- Steadies the lower end of an upright 12 mm ball screw, about 290 mm long between its bearings, that turns at up to 3,000 rpm. The bearings at its top take all thrust.
- Datum: the screw's axis, at the level of the lower bearing's top face.
- A flat aluminium plate stands 16 mm behind the axis. Its M4 threads lie 14 mm to each side and 10 mm below the datum.
- The bearing is a 698, 8 x 19 x 6 mm, pressed on the screw. An 11.4 mm circlip sits under it, and the shaft ends 9 mm below the datum.
- The screw grows and shrinks with temperature, by 30 K at most against the plate.
- A moving plate passes 32 mm in front of the axis. Another bracket begins 30 mm below the datum.
- 120 a year.

The bearing must guide the screw sideways and leave it free lengthwise. I mill a small block from 6061, 30 mm deep, 38 wide and 20 high, and anodise it.

The seat is 19 mm across and 7 deep for a bearing 6 mm wide, so 1 mm stays free below. I finish it to H7, 19.00 to 19.02 mm measured after anodising, so that the outer ring slides in it without rattling. Against an aluminium plate the steel screw shifts only 290 × 11.5 × 10⁻⁶ × 30 = 0.1 mm. Below the seat a 16 mm hole goes right through and clears circlip and shaft end.

Two M4 screws run through the full depth into the plate, one on each side of the bore, with more than 3 mm of metal between hole and bore. They need no flange, so the block stays narrow. Even with the 4 mm screw heads it ends 14 mm short of the passing plate.

CAD program (FreeCAD, mm):

```python
"""End block. The brief's datum lies at (16, -17, -128) here, and the plate's face at x = 0; z points up."""

import FreeCAD as App
import Part
from FreeCAD import Vector

CLEAR = {2: 2.4, 3: 3.4, 4: 4.5, 5: 5.5, 6: 6.6, 8: 9}
SLIDE_SCREW = (16, -17)
END_BLOCK_Z, END_BLOCK = -148, (30, 38, 20)  # deep, wide, high
END_BLOCK_PITCH = 28
PX = Vector(1, 0, 0)
PZ = Vector(0, 0, 1)


def bored(shape, points, way, d, depth, lead_in=0):
    """The shape with holes at these points; way looks out of the face that is drilled."""
    for p in points:
        shape = shape.cut(Part.makeCylinder(d / 2, depth, p, -way))
        if lead_in:
            shape = shape.cut(Part.makeCone(d / 2 + lead_in, d / 2, lead_in, p, -way))
    return shape


def rounded(length, width, height, radius, corner):
    box = Part.makeBox(length, width, height, corner)
    return box.makeFillet(radius, [e for e in box.Edges if e.BoundBox.ZLength > height / 2])


END_BLOCK_BOLTS = [(SLIDE_SCREW[1] + s * END_BLOCK_PITCH / 2, END_BLOCK_Z + END_BLOCK[2] / 2) for s in (-1, 1)]
B698 = (8, 19, 6, 11.5)

top = END_BLOCK_Z + END_BLOCK[2]
screw = Vector(*SLIDE_SCREW, top)
end = rounded(*END_BLOCK, 1.5, Vector(0, SLIDE_SCREW[1] - END_BLOCK[1] / 2, END_BLOCK_Z))
end = bored(end, [screw], PZ, B698[1], B698[2] + 1, 0.5)  # the bearing floats in it
end = bored(end, [screw], PZ, 16, END_BLOCK[2])
end = bored(end, [Vector(END_BLOCK[0], y, z) for y, z in END_BLOCK_BOLTS], PX, CLEAR[4], END_BLOCK[0])

result = end.removeSplitter()
Part.show(result)
```
